Inside a chiller, a wall must part the cold tank from the warm compressor, and keep the mains board away from hoses and cold lines. In mm: x right and y rearwards from the case's centre, z from the bench.

- Case floor z 31.7, with M4 studs at ±95/-17
- Tank lagging ends at y -8.5 and is 11 above the floor; the compressor begins at y 1
- Base walls x ±107; cover roof z 373.5, cover sides x ±108.5, rounded 12.5 inside where they meet
- Overflow hose crosses at x 47, z 226; refrigerant lines cross at x -55 and -28, z 246
- Lagged return hose, 33 diameter, runs rearwards at x 36, z 358.5
- Mains board, 112 x 106, stands upright to the right of that hose: M3 at y 2 and 104, z 267 and 363
- Condenser tab: M4 at x 76, z 346, front face y 115
- Cables in 12 mm grommets: forwards at x 92, z 291; leftwards at y 100, z 251
- Condensation occurs
- 2,000 a year

Two separations are asked for, and one folded sheet gives both. The wall stands across the case at y -7, in the narrow gap between lagging and compressor. Its upper right part turns rearwards as a wing at x 54, 1.5 mm clear of the lagged return hose, and carries the mains board on its far side.

I use 1.21 mm galvanised steel, cut by laser and folded. Its zinc stands up to condensation without paint.

The main wall stops at z 214, and its right part begins at x 59. Both edges are 12 mm from the overflow hose's axis, and the refrigerant lines pass over the same low edge. The wing goes up to z 369, which leaves 4.5 mm under the cover's roof. The sheet's top right corner, at x 104, is closer: 1.2 mm from the cover's rounded corner.

An 18 mm foot runs forwards under the tank's lagging onto the two studs. The wing reaches 122 mm back from the wall, so its end is flanged and screwed to the condenser's tab; otherwise the board would hang on a free end.

The model, in build123d:

```python
"""Bulkhead. Parts the tank from the compressor. Its wing reaches up to the cover and walls the power board off from the hoses and cold lines."""

from build123d import *

UP = (0, 0, 1)
RIGHT = (1, 0, 0)
REAR = (0, 1, 0)
CUT, SIDES = Mode.SUBTRACT, (-1, 1)
THICK = 1.52
THIN = 1.21
WIDTH = 220
DEPTH = 430
HEIGHT = 375
PANEL_Z = 29
BASE_Z = PANEL_Z + THIN
FLOOR_Z = BASE_Z + THICK
CLINCH_HOLE = 5.4
STANDOFF_HOLE = 4.2
STANDOFF = 10
M4_HOLE = 4.8
TANK_Y = -92
RIM = (206, 164)
SPILL_X = 47
FIN = (250, 43)
FIN_Y = 140.5
END_PLATE_Y = FIN_Y - FIN[1] / 2
BULKHEAD_Y, BULKHEAD_X, BULKHEAD_STEP, CABLE_HOLE = TANK_Y + RIM[1] / 2 + 3, 104, (SPILL_X + 12, 214), (92, 291)
WING_X, WING_Y, WING_Z, WING_FLANGE, WING_HOLE = 54, END_PLATE_Y - 4, (240, 369), 84, (100, 251)
POWER_AT = (53, 315)
POWER_HOLES = [(x, y) for x in (-51, 51) for y in (-48, 48)]


def at(x, y, z, way=UP):
    """A place on a face, with z pointing along way."""
    return Plane((x, y, z), z_dir=way).location


BULKHEAD_STUDS, WING_SCREW = [at(s * 95, BULKHEAD_Y - 10, BASE_Z) for s in SIDES], at(WING_FLANGE - 8, WING_Y + THIN, 346, REAR)
POWER_PLACE = Plane((WING_X + STANDOFF, *POWER_AT), x_dir=REAR, z_dir=RIGHT).location
POWER_POSTS = [POWER_PLACE * Pos(x, y, -STANDOFF) for x, y in POWER_HOLES]


def folded(plane, corners, t, start, end, radius=None):
    """Sheet of thickness t, bent along its middle line through corners."""
    with BuildPart() as sheet:
        with BuildSketch(plane.offset(start)):
            with BuildLine():
                FilletPolyline(corners, radius=(radius or t) + t / 2)
            trace(line_width=t)
        extrude(amount=end - start)
    return sheet.part


def holes(places, d, reach=4):
    """Holes through the sheet of the piece that is being built."""
    with Locations(*places):
        Cylinder(d / 2, 2 * reach, mode=CUT)


def block(x, y, z, mode=Mode.ADD):
    """A box between two values on each axis."""
    with Locations((min(x), min(y), min(z))):
        Box(*(abs(b - a) for a, b in (x, y, z)), align=Align.MIN, mode=mode)


x, y, z, flange = WING_X + THIN / 2, BULKHEAD_Y + THIN / 2, FLOOR_Z + THIN / 2, WING_Y - THIN / 2
with BuildPart() as wall:
    add(folded(Plane.YZ, [(BULKHEAD_Y - 18, z), (y, z), (y, WING_Z[0])], THIN, -BULKHEAD_X, BULKHEAD_X))
    block((-WIDTH, BULKHEAD_STEP[0]), (-DEPTH, DEPTH), (BULKHEAD_STEP[1], HEIGHT), CUT)
    add(folded(Plane.XY, [(BULKHEAD_X, y), (x, y), (x, flange), (WING_FLANGE, flange)], THIN, *WING_Z))
    holes(BULKHEAD_STUDS, M4_HOLE)
    holes([WING_SCREW], CLINCH_HOLE)
    holes(POWER_POSTS, STANDOFF_HOLE)
    holes([at(CABLE_HOLE[0], y, CABLE_HOLE[1], REAR), at(x, *WING_HOLE, RIGHT)], 12)

result = wall.part
```
